Beside the scrubbing brush of a cleaning robot, a rubber strip keeps splashed water in. It wears, so cleaners take it off together with its holder, by hand. Datum: the top of the arm that carries the holder, and the line through its two threads.

- Arm: two M8 threads, 90 mm apart, for knobs screwed in from above.
- Rubber strip: 300 mm long, 4 mm thick; its inner face stands 34 mm outboard of the thread line.
- Three M4 thumb screws hold the strip from outside, 120 mm apart, 68 mm below the arm's top.
- The floor is 124 mm below the arm's top.
- The brush's round cover bulges 8 mm outboard of the thread line.
- Load: 100 N sideways at the thumb screws.
- Constant spray with detergent; 400 a year.

Constant spray and threads that are opened by hand point to stainless steel, here 304 sheet, laser-cut, folded once, tapped and tumbled. One angle does the job: a flange on the arm and a leg down behind the rubber.

The sheet is 4 mm thick because the thumb screws thread straight into it, which gives M4 one full diameter of thread and needs no nuts behind. At the fold the piece is 130 mm wide, so 100 N at 68 mm gives 6,800 / (130 × 4² / 6) = 20 MPa.

The leg widens below to 300 mm, to back the strip over its whole length. Its lower edge is 86 mm below the arm's top, 38 mm clear of the floor, so only rubber reaches down. The leg's inner face clears the brush cover by 22 mm. The flange has two 9 mm holes for the knobs.

CAD program (OpenSCAD, mm):

```openscad
/*
Strip holder. The origin is on the brush's axis, at the top of its cover: the arm's top is at z = 44, the line through its threads at x = 264. x points outboard, z up.
*/

$fn = 96;

ARM_T = 4;
KNOB_R = 264;
KNOB_Y = 45;
STRIP_R = 298;
STRIP_HALF = 150;
ARM_TOP = 44;
STRIP_SCREWS = [-120, 0, 120];
STRIP_SCREW_Z = -24;
BEND_R = 1.25 * ARM_T;  // inside radius

function unit(v) = v / norm(v);

// A whole outline from its right half, given from the bottom up.
function both(half) = concat(
    half,
    [for (k = [len(half) - 1 : -1 : 0]) [-half[k][0], half[k][1], half[k][2]]]
);

// The points that round the corner at p, between its neighbours a and b.
function corner(a, p, b, r) =
    let (
        back = unit(a - p),
        on = unit(b - p),
        half = acos(back * on) / 2,
        centre = p + unit(back + on) * r / sin(half),
        start = p + back * r / tan(half) - centre,
        from = atan2(start[1], start[0]),
        turn = sign(back[1] * on[0] - back[0] * on[1]) * (180 - 2 * half),
        n = ceil($fn * abs(turn) / 360)
    )
    [for (i = [0 : n]) centre + r * [cos(from + turn * i / n), sin(from + turn * i / n)]];

// A polygon through corners [u, v, radius].
module outline(corners) {
    n = len(corners);
    points = [for (c = corners) [c[0], c[1]]];
    polygon([
        for (k = [0 : n - 1])
            each corners[k][2] > 0
                ? corner(points[(k + n - 1) % n], points[k], points[(k + 1) % n], corners[k][2])
                : [points[k]]
    ]);
}

// The section of the bent sheet, in x and z.
module section() {
    outline([
        [KNOB_R - 18, ARM_TOP, 0],
        [STRIP_R - ARM_T, ARM_TOP, BEND_R],
        [STRIP_R - ARM_T, -42, 0],
        [STRIP_R, -42, 0],
        [STRIP_R, ARM_TOP + ARM_T, BEND_R + ARM_T],
        [KNOB_R - 18, ARM_TOP + ARM_T, 0]
    ]);
}

difference() {
    intersection() {
        rotate([90, 0, 0])
            linear_extrude(2 * STRIP_HALF, center = true)
                section();
        translate([200, 0, 0])
            rotate([90, 0, 90])
                linear_extrude(120)
                    outline(both([
                        [STRIP_HALF, -42, 4],
                        [STRIP_HALF, -5, 6],
                        [65, 20, 10],
                        [65, 60, 0]
                    ]));
    }

    for (y = [-KNOB_Y, KNOB_Y])
        translate([KNOB_R, y, 30])
            cylinder(h = 20, d = 9);

    for (y = STRIP_SCREWS)
        translate([280, y, STRIP_SCREW_Z])
            rotate([0, 90, 0])
                cylinder(h = 40, d = 4);
}
```
